- Fill the hollow of a flooded brush roller with lift: at least 150 cm³ in each.
- Datum: the open mouth of the tube.
- The tube's bore tapers from 44.1 mm at the mouth to 41.0 mm at its end wall, 144.8 mm deep.
- A cap, fitted later, takes up the first 9.8 mm.
- An 8 mm axle runs through the centre and may turn against the tube.
- The filling turns with the tube at 140 rpm and mustn't rattle. Water enters through holes in the end wall.
- Depth 3 m, chlorinated water up to 35 °C.
- 80,000 a year, pushed in by hand.

A plug of closed-cell foam gives the lift and keeps its volume even if its skin is scratched. It is moulded to the tube's taper, about 0.4 mm oversize in diameter, so it holds itself by friction and turns with the tube.

It is 134 mm long: 0.3 mm short of the cap and 0.5 mm short of the end wall. With a mean diameter of 42.8 mm and a mean bore of 13.2 mm it displaces about 175 cm³.

The bore is 12 mm at its narrowest, so it stays 2 mm clear of the axle and can't drag on it. A 2 mm chamfer on the narrow end, which goes in first, starts the plug in the tube.

The part in CadQuery (millimetres):

```python
"""Roller float. Z runs along the tube's axis toward its end wall; the tube's open mouth lies at Z = 2.7."""

import math
import cadquery as cq

DRAFT = 0.7
CORE_D = 46
CORE_END = 150
CORE_WALL = 2.5
CAP_END = 12.5
ROLLER_FLOAT_BORE = 12


def lean(height, angle=DRAFT):
    return abs(height) * math.tan(math.radians(angle))


def post(d, root, tip, angle=DRAFT):
    """A drafted boss or cored hole along Z, d across at its tip."""
    return cq.Workplane(
        obj=cq.Solid.makeCone(
            d / 2 + lean(tip - root, angle),
            d / 2,
            abs(tip - root),
            cq.Vector(0, 0, root),
            cq.Vector(0, 0, tip - root),
        )
    )


ROLLER_FLOAT_START = CAP_END + 0.3

# Foam fills the roller, so that it holds no air, and lifts the robot low down
end = CORE_END - CORE_WALL - 0.5
plug = (
    post(CORE_D - 2 * CORE_WALL + 0.4, ROLLER_FLOAT_START, end, 0.6)
    .faces(">Z")
    .edges()
    .chamfer(2)
    .cut(post(ROLLER_FLOAT_BORE, end, ROLLER_FLOAT_START, 0.5))
)

result = plug
```
